A drone's battery tray, with the payload below it, hangs between four sloping legs. This part fixes one corner to its leg. Datum: where the leg's axis crosses the level of the tray's underside.

- Leg: 20 mm outside, 18° from vertical, its top leaning toward the drone's centre. It has a 4.1 mm cross hole, running fore and aft, 13 mm down the leg from the datum.
- Tray: flat, with its edge 19.7 mm inboard of the datum. Two M4 screws pass through it 27.7 mm inboard, 10 mm fore and aft of the datum.
- At the front legs a hook for light gear is held against this part's underside by the same two screws.
- The 22 kg of tray, packs and payload at 3 g gives 162 N down on each corner.
- It slides onto the leg from the upper end before the leg is fitted.
- Outdoors, wet and dusty.
- 200 a year.

An 18° bore beside a level ledge would need an angled set-up if it were milled. Printed in PA12 it costs no more than a straight one, and 200 a year don't justify a mould.

The tray rests on a ledge 30 mm wide and 8 mm thick, which reaches 36.7 mm inboard. If the tray sags, it bears on the ledge's inner edge, 24.4 mm from the sleeve around the leg. The ledge then bends with 162 x 24.4 = 4.0 N m, or 12 MPa, low for this nylon. Its flat underside takes the hook.

The sleeve is 32 mm long with a 4 mm wall, and resists the tilt that the offset load causes. The bore is 20.3 mm, chamfered by 0.8 mm at its ends. An M4 bolt through the leg's cross hole carries the weight, so nothing depends on friction. Round bosses seat its head and nut.

CAD program (CadQuery, mm):

```python
"""Tray clamp."""

import math
import cadquery as cq

CLEAR = {2.5: 2.9, 3: 3.4, 4: 4.5, 5: 5.5, 8: 9}
TRACK = 560
SPLAY = 18
PRINT_SEAT = 20.3
FOAM_D = 36
SKID_Z = FOAM_D / 2
CLAMP_S, CLAMP_L, CLAMP_D, LEDGE_T, LEDGE_W, LEDGE_IN = 332, 32, 29, 8, 30, 133
CLAMP_BOLT = CLAMP_S + 12
TRAY_Z = 360
TRAY_T = 2.5
TRAY_SCREW_X = 142
TRAY_SCREW_Y = 10


def tan(angle):
    return math.tan(math.radians(angle))


LEDGE_Z = TRAY_Z - TRAY_T
LEDGE_X = TRACK / 2 - (LEDGE_Z - SKID_Z) * tan(SPLAY)  # where a leg passes the tray's underside

leg = cq.Workplane(
    cq.Plane(
        origin=(TRACK / 2 - LEDGE_X, 0, SKID_Z - LEDGE_Z),
        xDir=(1, 0, tan(SPLAY)),
        normal=(-tan(SPLAY), 0, 1),
    )
)
bolt = cq.Workplane("XZ", origin=leg.plane.toWorldCoords((0, 0, CLAMP_BOLT)))

ledge = (
    cq.Workplane("XY")
    .center((LEDGE_IN - LEDGE_X) / 2, 0)
    .rect(LEDGE_X - LEDGE_IN, LEDGE_W)
    .extrude(-LEDGE_T)
    .edges("|Z")
    .fillet(4)
)
clamp = (
    leg.workplane(offset=CLAMP_S)
    .circle(CLAMP_D / 2 - 0.3)
    .extrude(CLAMP_L)
    .union(ledge)
    .union(bolt.circle(5.5).extrude(CLAMP_D / 2, both=True))
    .cut(leg.workplane(offset=CLAMP_S - 5).circle(PRINT_SEAT / 2).extrude(CLAMP_L + 15))
)
clamp = (
    clamp.edges("%CIRCLE")
    .filter(lambda e: abs(e.radius() - PRINT_SEAT / 2) < 1e-3)
    .chamfer(0.8)
)
clamp = clamp.cut(bolt.circle(CLEAR[4] / 2).extrude(20, both=True))
clamp = clamp.cut(
    cq.Workplane("XY")
    .pushPoints([(TRAY_SCREW_X - LEDGE_X, s * TRAY_SCREW_Y) for s in (1, -1)])
    .circle(CLEAR[4] / 2)
    .extrude(-LEDGE_T)
)

result = clamp
```
